This part keeps hands out of a mortar hopper and holds the bag while it is split. Powder with 16 mm grain must fall through.

It lies on two ledges along the hopper's sides, their inner edges 566 mm apart. The opening is 684 mm long and 626 mm wide inside, and the rim stands 12 mm above the ledges. Two M8 bolts hold it, 298 mm either side of the centre line and 50 mm from the middle of the length, towards the same end. Below, blades sweep a 62 mm radius round an axis 330 mm under the ledges' top. ISO 13857 applies.

A bag about 400 mm long, lying lengthwise, loads it with 400 N. A toothed bar, 4 mm thick and 544 mm long, is welded across it near the middle. Outdoor use; 300 a year.

The blades stay 330 - 62 = 268 mm below. ISO 13857 allows square openings up to 40 mm from 200 mm away, so I use 40 mm squares, two and a half grains wide.

I cut the whole grid from one 6 mm mild steel plate. Welded rods would need 120 crossings for the same 13 x 11 openings. The bars are 10 mm wide, enough to seat the 4 mm toothed bar with a weld on each side. A 400 mm bag lies across about eight of them: 400 N in the middle of 566 mm gives 57 N m on 480 mm³, or 118 MPa, half the yield.

The plate is 676 x 618 mm, 4 mm clear all round. Its long edges stay solid for 39 mm, so no opening lies over a ledge. Two 10 mm holes take the M8 bolts with play. It is powder coated after welding, and will wear.

CAD program (FreeCAD, mm):

```python
"""Grille. Cut from one plate, not welded from rods"""

import FreeCAD as App
import Part
from FreeCAD import Vector

RIM_Y = 313
GRILLE_T = 6
GRILLE_L, GRILLE_W, MESH, MESH_BAR, MESH_COUNT = 676, 618, 50, 10, (13, 11)  # ISO 13857: openings of 40, over 200 from the blades
LEDGE_W, LEDGE_HOLES = 30, [(50, 0), (-50, 0)]  # two holes, so that the ledge fits either way round
GRILLE_SCREW = (LEDGE_HOLES[0][0], RIM_Y - LEDGE_W / 2)

plate = Part.makeBox(GRILLE_L, GRILLE_W, GRILLE_T, Vector(-GRILLE_L / 2, -GRILLE_W / 2, 0))
corners = [e for e in plate.Edges if abs(e.tangentAt(e.FirstParameter).z) > 0.99]
plate = plate.makeFillet(8, corners)

opening = MESH - MESH_BAR
cutters = []
for i in range(MESH_COUNT[0]):
    for j in range(MESH_COUNT[1]):
        x = (i - (MESH_COUNT[0] - 1) / 2) * MESH
        y = (j - (MESH_COUNT[1] - 1) / 2) * MESH
        corner = Vector(x - opening / 2, y - opening / 2, -1)
        cutters.append(Part.makeBox(opening, opening, GRILLE_T + 2, corner))

for y in (GRILLE_SCREW[1], -GRILLE_SCREW[1]):
    cutters.append(Part.makeCylinder(10 / 2, GRILLE_T + 2, Vector(GRILLE_SCREW[0], y, -1)))

result = plate.cut(cutters)
Part.show(result)
```
